This is the floor of a small racing quadcopter, and the face it lands on. Datum: x right, y to the nose, z up, origin midway between the rotors on the underside.

- Carries parts with M2 threads above it: arm blocks at (±19.8, ±63) and (±19.8, ±84); nose posts at (±12.8, 110); camera bracket at (±8, 91.5); power board at (±20.5, 55.3), (±20.5, 0) and (±12.5, -83.3).
- Each arm-block screw pulls up with 12 N at worst.
- The side walls' outer faces lie at x = ±25.
- The 1 mm tail wall spans y = -87.9 to -88.9. Its two feet, 6 mm wide at x = ±16.5, reach 0.8 mm below the floor's upper face.
- A pack socket, 15.5 x 8 mm, is centred at y = -97 and is pushed down with 50 N while the craft stands on the ground.
- The camera's 14 mm lens, centred at z = 17, reaches y = 118.5 when level and needs guarding. The camera tilts up by as much as 30°, and on the way the lens's rim reaches y = 119.6.
- The top plate, at z = 34.5 to 36, has the same nose in plan as this floor.
- The underside must slide over damp grass without catching.
- 3,000 a year.

Everything bolts to one flat face, so a routed sheet does the job without a mould. Phenolic laminate is light and does not conduct under the power board.

The plate is 50 mm wide, flush with the side walls, and 1.5 mm thick. All eighteen screws enter from below in 90° countersinks 4.5 mm across, so nothing stands out to catch grass. The cones are 1.05 mm deep and leave 0.45 mm of straight hole. At 12 N, a head presses on about 11 mm², roughly 1 MPa.

The nose has a 20 mm radius and ends at y = 120.5, 0.9 mm ahead of the lens at its furthest, so with the craft level the plate meets an upright gate before the lens does. In forward flight the nose dips, and beyond about 3° the lens, if tilted up some 20°, leads this plate (beyond about 5° if level); the top plate's nose then meets the gate first. The lens needs both plates. The tail runs to y = -102 to support the socket, with 10 mm corner radii.

The tail wall's feet sit in two blind slots, 1.2 mm wide and 0.8 mm deep. They locate the wall and leave the underside unbroken.

CAD program (build123d, mm):

```python
"""Bottom plate."""

import math
from build123d import *

ROTOR_Y = 73.5
ROTORS = {"front left": (-1, 1), "front right": (1, 1), "rear right": (1, -1), "rear left": (-1, -1)}
PLATE_T = 1.5
HALF_W = 25
NOSE_Y, NOSE_R, NOSE_ANGLE, NOSE_BLEND = 120.5, 20, 32, 16
LIP_Y, LIP_R = -102, 10
M2_CLEAR = 2.4
M2_SINK = 4.5
POST_X = 12.8
POST_Y = 110
BLOCK_REAR_Y = 87.7
BLOCK_PITCH = 10.5
FLOOR_SCREW_X = 19.8
PCB_T, PANEL_PLAY, PCB_R, PANEL_SLOT_W = 1, 0.2, 0.6, 1.2
TAIL_Y = -BLOCK_REAR_Y - PANEL_PLAY
TAIL_FOOT_X = 16.5
TAIL_FOOT_W = 6
FOOT_DEPTH = 0.8
BOARD_SCREWS = [(s * x, y) for x, y in ((20.5, 55.3), (20.5, 0), (12.5, -83.3)) for s in (-1, 1)]
BRACKET_SCREW = (8, 91.5)
FLOOR_SCREWS = [(sx * FLOOR_SCREW_X, sy * ROTOR_Y + k * BLOCK_PITCH) for sx, sy in ROTORS.values() for k in (-1, 1)]
POSTS = [(s * POST_X, POST_Y) for s in (-1, 1)]
BRACKET_SCREWS = [(s * BRACKET_SCREW[0], BRACKET_SCREW[1]) for s in (-1, 1)]
UNDERSIDE_SCREWS = [*FLOOR_SCREWS, *POSTS, *BRACKET_SCREWS, *BOARD_SCREWS]


def tan(degrees):
    return math.tan(math.radians(degrees))


def hull(end_y, end_r):
    """Plan of the fuselage: round nose, straight flanks, rounded tail corners."""
    angle = math.radians(NOSE_ANGLE)
    cheek_x, cheek_y = NOSE_R * math.cos(angle), NOSE_Y - NOSE_R + NOSE_R * math.sin(angle)
    shoulder_y = cheek_y - (HALF_W - cheek_x) / tan(NOSE_ANGLE)
    with BuildSketch() as plan:
        with BuildLine():
            Polyline((cheek_x, cheek_y), (HALF_W, shoulder_y), (HALF_W, end_y), (-HALF_W, end_y), (-HALF_W, shoulder_y), (-cheek_x, cheek_y))
            ThreePointArc((-cheek_x, cheek_y), (0, NOSE_Y), (cheek_x, cheek_y))
        make_face()
        fillet(plan.vertices().group_by(Axis.Y)[1], NOSE_BLEND)
        fillet(plan.vertices().group_by(Axis.Y)[0], end_r)
    face = plan.sketch.face()
    return face if face.normal_at().Z > 0 else -face


with BuildPart() as plate:
    extrude(hull(LIP_Y, LIP_R), PLATE_T)
    with Locations(*[Location((x, y, 0), (180, 0, 0)) for x, y in UNDERSIDE_SCREWS]):
        CounterSinkHole(M2_CLEAR / 2, M2_SINK / 2, counter_sink_angle=90)  # flush screws
    with BuildSketch(Plane.XY.offset(PLATE_T)):
        with Locations(*[(s * TAIL_FOOT_X, TAIL_Y - PCB_T / 2) for s in (-1, 1)]):
            SlotCenterToCenter(TAIL_FOOT_W + PCB_R, PANEL_SLOT_W)
    extrude(amount=-FOOT_DEPTH, mode=Mode.SUBTRACT)

result = plate.part
```
